Each road wheel pair of a small tracked vehicle swings on a trailing arm against a spring damper. Design the arm.

Datum: the wheel axle, midway between the twin wheels; x aft, y up.

- Axle: two ball bearings 20 × 42 × 12 mm, their outer faces 19 mm to each side of the middle. The wheels' hubs, 27 mm across, begin there; the rims begin at 30 mm.
- Pivot at (-66, 47): a fixed 16 mm pin, 42.4 mm long between its end faces. It takes two flanged bronze bushes, 20 mm outside, with flanges 2 mm thick.
- Damper at (0, 46): a fork with a 12.4 mm gap and an 8 mm pin in a bush 10 mm outside and 12 long.
- The track's guide horns pass 49 mm below the axle. At the foremost pair the arm is mounted tilted, with its pivot 72 mm ahead of the axle and 37 mm above it, and the track climbs from the wheel to an idler of the same size, 201 mm ahead and 182 mm higher.
- Swing: 8° down, 24° up.
- Worst load: 2.2 kN up at the axle, 2.7 kN from the damper.
- Mud, water and powder. 700 a year.

Three parallel bores must keep their places, and the load is moderate, so I mill the arm from 6061-T6 plate in two set-ups and powder-coat it.

The body is 38 mm thick. With the two bush flanges that makes 42 mm, so the arm has 0.4 mm of play on its pin. The same thickness holds both wheel bearings, pressed in from either side against a 14 mm shoulder with a 36 mm bore. The wall round the bearings is 6 mm, and the hub's radius of 27 mm stays 22 mm clear of the horns.

The foremost pair needs its pivot pin in another place. With the pin 72 mm ahead of the axle and 37 mm above it, the horns climb past the pivot boss, which meets them from 13° up, about 10 mm deep at the full 24°. The pin itself then stands 2 mm in their path, so a slimmer boss is no cure. A stop in the damper at 8° up would spare the track but leave that pair 16° short of the swing asked for.

So I ask the hull's designer to set that pair's pivot pin 14 mm higher and to leave the damper's upper pin where it is. The same arm fits, turned about 12° on its axle, and the damper keeps its length of 128 mm. The wheels then stand 9 mm further ahead at the same height, with the pivot pin 62.5 mm ahead of their axle and 51.5 mm above it. At 24° up the pin's centre lies 29 mm to the track's side of the line from the wheel's axle to the idler's. With the boss's 16 mm that makes 45 mm, and the horns run at 49 mm, so 4 mm stay free. The inner tyre passes the next pair's pivot post with 6 mm to spare, and at 8° down the damper's lower spring seat clears the arm by almost 2 mm. The pin is welded to the hull, so it must move before hulls are made: at its old place the boss still strikes the horns.

The side plate, which holds the outer ends of both pins, needs its hole for the pivot pin moved to match. I ask its designer to keep its edge within 16 mm of the pivot's centre on the track's side, so that it clears the horns as the boss does.

The outline runs straight from the hub to the pivot boss, which also has 6 mm round its bushes. Only the damper's lug is thinned, to 12 mm, to enter the fork. Beside its 10 mm hole the lug has 144 mm² and carries 2.7 kN at 19 MPa. A 9 mm fillet joins the lug to the arm.

The part in build123d (millimetres):

```python
"""Arm."""

import math
from build123d import *

def polar(r, angle):
    return r * math.cos(math.radians(angle)), r * math.sin(math.radians(angle))


PIVOT = (-66, 47)
LUG = (0, 46)
ARM_W = 38
HUB_R = 27
BOSS_R = 16
LUG_R = 11
LUG_T = 12
BUSH_D = 20
LUG_BUSH = (8, 10, LUG_T)
WHEEL_BEARING = (20, 42, 12)
HUB_BORE = 36
HUB_SEAT = WHEEL_BEARING[1] - 0.03


def rounded(corners):
    """A polygon of corners (x, y) or (x, y, radius)."""
    points, runs = [Vector(c[0], c[1]) for c in corners], []
    for k, corner in enumerate(corners):
        p = points[k]
        if len(corner) == 2:
            runs.append((p,))
            continue
        a, b = (points[k - 1] - p).normalized(), (points[(k + 1) % len(points)] - p).normalized()
        half, r = math.acos(a.dot(b)) / 2, corner[2]
        runs.append((p + a * (r / math.tan(half)), p + (a + b).normalized() * (r / math.sin(half) - r), p + b * (r / math.tan(half))))
    edges = []
    for run, following in zip(runs, runs[1:] + runs[:1]):
        edges += [Edge.make_three_point_arc(*run)] if len(run) == 3 else []
        edges.append(Edge.make_line(run[-1], following[0]))
    face = Face(Wire(edges))
    return face if face.normal_at().Z > 0 else -face


def wrapped(circles, more=0):
    """The outline of a band drawn tight round circles (x, y, r), listed anticlockwise."""
    spot = lambda c, angle: Vector(c[0], c[1]) + Vector(polar(c[2] + more, angle))
    pairs = list(zip(circles, circles[1:] + circles[:1]))
    normals = [math.degrees(math.atan2(b[1] - a[1], b[0] - a[0]) - math.acos((a[2] - b[2]) / math.dist(a[:2], b[:2]))) for a, b in pairs]
    edges = []
    for k, (a, b) in enumerate(pairs):
        start, end = normals[k - 1], normals[k]
        edges += [Edge.make_three_point_arc(spot(a, start), spot(a, start + (end - start) % 360 / 2), spot(a, end)), Edge.make_line(spot(a, end), spot(b, end))]
    return Face(Wire(edges))


def flank(steps, sign, edge, walls):
    """One side of a turned section, with a chamfer on each corner that looks toward an end."""
    points = []
    for step in steps:
        points += [p for p in ((step[0] / 2, step[1]), ((step[3] if len(step) > 3 else step[0]) / 2, step[2])) if p not in points]
    ends = [(points[0][0] - sign * walls[0], points[0][1]), *points, (points[-1][0] - sign * walls[1], points[-1][1])]
    out = []
    for k, (before, (r, z), after) in enumerate(zip(ends, points, ends[2:])):
        c = min(edge, 0.35 * math.dist(before, (r, z)), 0.35 * math.dist(after, (r, z)))
        if c > 0.2 and before[1] == z and after[0] == r and all(sign * (r - p[0]) > 0 for p in points[:k]):
            out += [(r - sign * c, z), (r, z + c)]
        elif c > 0.2 and after[1] == z and before[0] == r and all(sign * (r - p[0]) > 0 for p in points[k + 1:]):
            out += [(r, z - c), (r - sign * c, z)]
        else:
            out.append((r, z))
    return out


def turned(outside, inside=0, edge=0.6):
    """The half section of a turned piece. inside: its steps, or one bore right through."""
    low, high = outside[0][1], outside[-1][2]
    if not inside:
        return Plane.XZ * rounded([(0, low), *flank(outside, 1, edge, (9, 9)), (0, high)])
    inside = inside if isinstance(inside, list) else [(inside, low, high)]
    last = lambda steps: steps[-1][3] if len(steps[-1]) > 3 else steps[-1][0]
    walls = (outside[0][0] - inside[0][0]) / 2, (last(outside) - last(inside)) / 2
    floor = [(0, high), (0, inside[-1][2])] if inside[-1][2] < high else []
    return Plane.XZ * rounded(flank(outside, 1, edge, walls) + floor + flank(inside, -1, edge, (walls[0], 0 if floor else walls[1]))[::-1])


def bearing_seats():
    """The room for two wheel bearings, back to back on a shoulder, with their lead-ins."""
    d, w, half = HUB_SEAT, WHEEL_BEARING[2], ARM_W / 2
    return turned([(d + 1, -half, 0.5 - half, d), (d, 0.5 - half, w - half), (HUB_BORE, w - half, half - w), (d, half - w, half - 0.5), (d, half - 0.5, half, d + 1)], edge=0)


def arm_outline(lug=False):
    with BuildSketch(mode=Mode.PRIVATE) as outline:
        add(wrapped([(0, 0, HUB_R), (*PIVOT, BOSS_R)]))
        if lug:
            add(wrapped([(0, 0, HUB_R), (*LUG, LUG_R)]))
            fillet(outline.vertices().sort_by_distance((-LUG_R - 4, LUG[1] - LUG_R, 0))[0], 9)
    return outline.face()


lever, with_lug = arm_outline(), arm_outline(lug=True)
with BuildPart() as arm:
    extrude(lever, ARM_W / 2, both=True)
    extrude(with_lug, LUG_T / 2, both=True)
    revolve(bearing_seats(), Axis.Z, mode=Mode.SUBTRACT)
    with Locations(PIVOT):
        Hole(BUSH_D / 2)
    with Locations(LUG):
        Hole(LUG_BUSH[1] / 2)

result = arm.part
```
